Inside a box column, a heavy drive plate has to stand on something while its screws go in. The same piece should stiffen the column there.

Datum: the inner face of the column's front plate, and the tilt axis. The side walls are 394 mm apart. The drive plate hangs parallel to the front plate. It is 244 mm wide and 25 mm thick, its front face is 58 mm from the datum face, and its lower edge is 320 mm below the axis. With its drive it weighs about 600 N, and its centre of mass is then about 97 mm from the datum face.

In service the cradle pushes and pulls on the front plate at this height with up to 20 kN, square to the plate; take it at mid-width. Dry inside. 60 a year.

A level plate from wall to wall does both jobs. It is 394 mm long, is welded to the front and both side walls, and has its top 320 mm below the axis.

I make it 76 mm deep. It then reaches 18 mm under the drive plate's 25, enough to bear its weight, and stays short of the plate's back. It does not keep the plate from tipping: with the drive on it, the centre of mass is 97 - 76 = 21 mm beyond the ledge's edge. The hoist must hold the plate upright until its upper screws are in.

For the 20 kN it is a beam on edge between the walls: 20 kN x 394 mm / 4 = 2.0 kN m. At 20 mm thick the section modulus is 20 x 76² / 6 = 19,250 mm³, so the stress is about 102 MPa. S235 yields at more than twice that. The 600 N hardly counts.

It is a laser-cut rectangle without holes, painted with the column.

CAD program (CadQuery, mm):

```python
"""Column ledge. x = 0 is the front plate's inner face, y = 0 the middle between the side walls, and z = 0 the ledge's underside, 340 below the tilt axis."""

import cadquery as cq

COLUMN_HALF = 205
COLUMN_SIDE = 8
COLUMN_RIB = (52, 20)
COLUMN_LEDGE = 76

thickness = COLUMN_RIB[1]

result = cq.Workplane("XY").box(
    COLUMN_LEDGE, 2 * (COLUMN_HALF - COLUMN_SIDE), thickness, centered=(False, True, False)
)
```
